Each arm of a spraying drone carries a motor controller on top of its 45 mm tube. This piece holds the controller there and closes it from below. Distances are inboard from the rotor axis; heights are from the tube's axis.

1. The controller's lid is 114 x 54 mm, from 68 to 182 mm. Its gasket seats at height 31 mm. Four 2.9 mm tapping screws come down at 72 and 178 mm, 14 mm either side.
2. Its 96 x 45 mm board, 1.6 mm thick, is centred at 125 mm, with its lower face at 38.4 mm before the pad is squeezed. It has 2.7 mm holes 44 mm along and 18.5 mm across from its centre, and must be pressed up against a thermal pad, which is 1 mm thick when free and lies under the lid's roof at 41 mm.
3. Leads rise from the tube at 163 mm through a 26 mm grommet.
4. The motor mount starts at 62 mm. Its deck, at height 28.5 mm, has M3 threads at 55 mm, 13.5 mm either side.
5. Rain, sun, vibration; 4,000 a year.

The piece is a shallow tray with straps below and a tongue at the outboard end. It is moulded in ASA, which stands sunlight.

The straps run down both sides and join under the tube, so the saddle is slid on from the tube's end and cannot lift off. They are about 3 mm thick. The bore widens slightly from the middle of the straps toward both ends, so two cores can draw out along the tube.

The tongue is 2.5 mm thick and fills the step from the mount's deck to the gasket plane. Two M3 screws through it stop the saddle from sliding or turning.

The tray's rim gives the gasket a flat seat at 31 mm. Four posts rise to 38.7 mm, to press the board against its pad as the lid is screwed down; a 2.5 mm pin on each finds the board's hole. Posts of 38.4 mm, the height of the board's lower face before the pad is squeezed, wouldn't press it: 41 - 38.4 - 1.6 = 1.0 mm would be left for the pad, which is its free thickness. The 0.3 mm more leaves it 41 - 38.7 - 1.6 = 0.7 mm. The pins are 1.4 mm long, so they end 0.2 mm below the board's upper face and don't touch the pad. The 26 mm port and the screw holes are drilled after moulding.

The part in CadQuery (millimetres):

```python
"""Controller saddle. A tray under the controller, with two straps that meet under the tube and a tongue to the motor mount.
x runs outboard from the rotor axis, so distances inboard are negative; z is up from the tube's axis."""

from math import radians, tan
import cadquery as cq

CLEAR = {3: 3.4, 4: 4.5, 5: 5.5, 6: 6.6, 8: 9.0}
PILOT = {2.9: 2.3, 3.5: 2.8, 4.2: 3.3}
DRAFT = 0.7  # of mouldings
LEAN = tan(radians(DRAFT))
TUBE_D = 45
MOUNT_DECK = 28.5
SADDLE_SCREWS = [(-55, y) for y in (-13.5, 13.5)]
ESC_X = (-182, -68)
ESC_W = 54
ESC_Z = 31
ESC_ROOF = 41
ESC_MID = sum(ESC_X) / 2
ESC_SCREWS = [(x, y) for x in (ESC_X[0] + 4, ESC_X[1] - 4) for y in (-14, 14)]
ESC_POSTS = [(x, y) for x in (-44, 44) for y in (-18.5, 18.5)]
ESC_PORT_X = -163
ESC_PORT_D = 26


def tapered(plane, sketch, height):
    """Extrudes a sketch with draft: the outline shrinks away from the plane, and keeps its sharp corners."""
    wire = sketch.reset().faces().val().outerWire()
    far = wire.offset2D(-LEAN * abs(height), "intersection")[0].moved(cq.Location(cq.Vector(0, 0, height)))
    return cq.Workplane(obj=cq.Solid.makeLoft([wire, far]).moved(cq.Location(plane)))


SADDLE_MID, SADDLE_R = -141, TUBE_D / 2 + 0.1


def saddle_way(end):
    """The tube's way, widening from the middle of the straps toward one end."""
    r = SADDLE_R + LEAN * abs(end - SADDLE_MID)
    section = (
        cq.Sketch()
        .segment((r, 0), (r, r))
        .segment((r, r), (-r, r))
        .segment((-r, r), (-r, 0))
        .arc((-r, 0), (0, -r), (r, 0))
        .assemble()
    )
    return tapered(cq.Plane.named("YZ", origin=(end, 0, 0)), section, SADDLE_MID - end)


def saddle_tray():
    plan = (
        cq.Sketch()
        .push([(ESC_MID, 0)])
        .rect(ESC_X[1] - ESC_X[0] - 6, 48)
        .reset()
        .vertices()
        .fillet(2)
        .reset()
        .push(ESC_SCREWS)
        .circle(3.1, mode="s")
        .reset()
        .clean()
    )
    return tapered(cq.Plane.named("XY", origin=(0, 0, ESC_Z)), plan, 26 - ESC_Z)


(start, end), half, tongue = ESC_X, ESC_W / 2, -49

# straps, in (x, z)
straps = (
    cq.Sketch()
    .polygon([(-170, 27), (-154, -28), (-128, -28), (-108, 27), (-120, 27), (-135, -14), (-146, -14), (-158, 27), (-170, 27)])
    .reset()
    .vertices(">>Y[1]")
    .fillet(4)
)
around = cq.Workplane("YZ", origin=(start, 0, 0)).center(0, 20).slot2D(40 + TUBE_D + 6.5, TUBE_D + 6.5, 90).extrude(end - start)
vee = tapered(cq.Plane.named("XZ"), straps, half).mirror("XZ", union=True).intersect(around)

# tray and tongue, in (x, z)
side = cq.Sketch().polygon(
    [(start, 21), (end, 21), (end, MOUNT_DECK), (tongue, MOUNT_DECK), (tongue, ESC_Z + 1), (start, ESC_Z + 1), (start, 21)]
)
plan = (
    cq.Workplane("XY", origin=(start - 0.1, 0, 20))
    .box(end - start + 0.2, ESC_W, ESC_Z - 20, centered=(False, True, False))
    .edges("|Z")
    .fillet(4)
    .union(
        cq.Workplane("XY", origin=(ESC_MID, 0, 20))
        .box(tongue + 0.1 - ESC_MID, 38, ESC_Z - 20, centered=(False, True, False))
        .edges("|Z and >X")
        .fillet(2)
    )
)
section = (
    cq.Workplane("YZ", origin=(start - 1, 0, 0))
    .polyline([(25, 21.5), (half + 1, 25.5), (half + 1, ESC_Z + 1), (-half - 1, ESC_Z + 1), (-half - 1, 25.5), (-25, 21.5)])
    .close()
    .extrude(tongue - start + 2)
)
saddle = tapered(cq.Plane.named("XZ"), side, half).mirror("XZ", union=True).intersect(plan).intersect(section).union(vee)

for x in (start - 1, end + 1):
    saddle = saddle.cut(saddle_way(x))
saddle = saddle.cut(saddle_tray())

# posts press the board to its pad, and leave the pad 0.7 mm
shoulder = ESC_ROOF - 2.3
post = (
    cq.Workplane("XZ")
    .polyline(
        [
            (0, 25),
            (5.4 / 2, 25),
            (5.4 / 2 - LEAN * (shoulder - 25), shoulder),
            (2.5 / 2, shoulder),
            (2.5 / 2, shoulder + 1.4),
            (0, shoulder + 1.4),
        ]
    )
    .close()
    .revolve(360, (0, 0, 0), (0, 1, 0))
)
for x, y in ESC_POSTS:
    saddle = saddle.union(post.translate((ESC_MID + x, y, 0)))

saddle = (
    saddle.copyWorkplane(cq.Workplane("XY", origin=(0, 0, ESC_Z)))
    .pushPoints(ESC_SCREWS)
    .hole(PILOT[2.9], 9)
    .pushPoints(SADDLE_SCREWS)
    .hole(CLEAR[3], 9)
    .pushPoints([(ESC_PORT_X, 0)])
    .hole(ESC_PORT_D, 9)
)

result = saddle
```
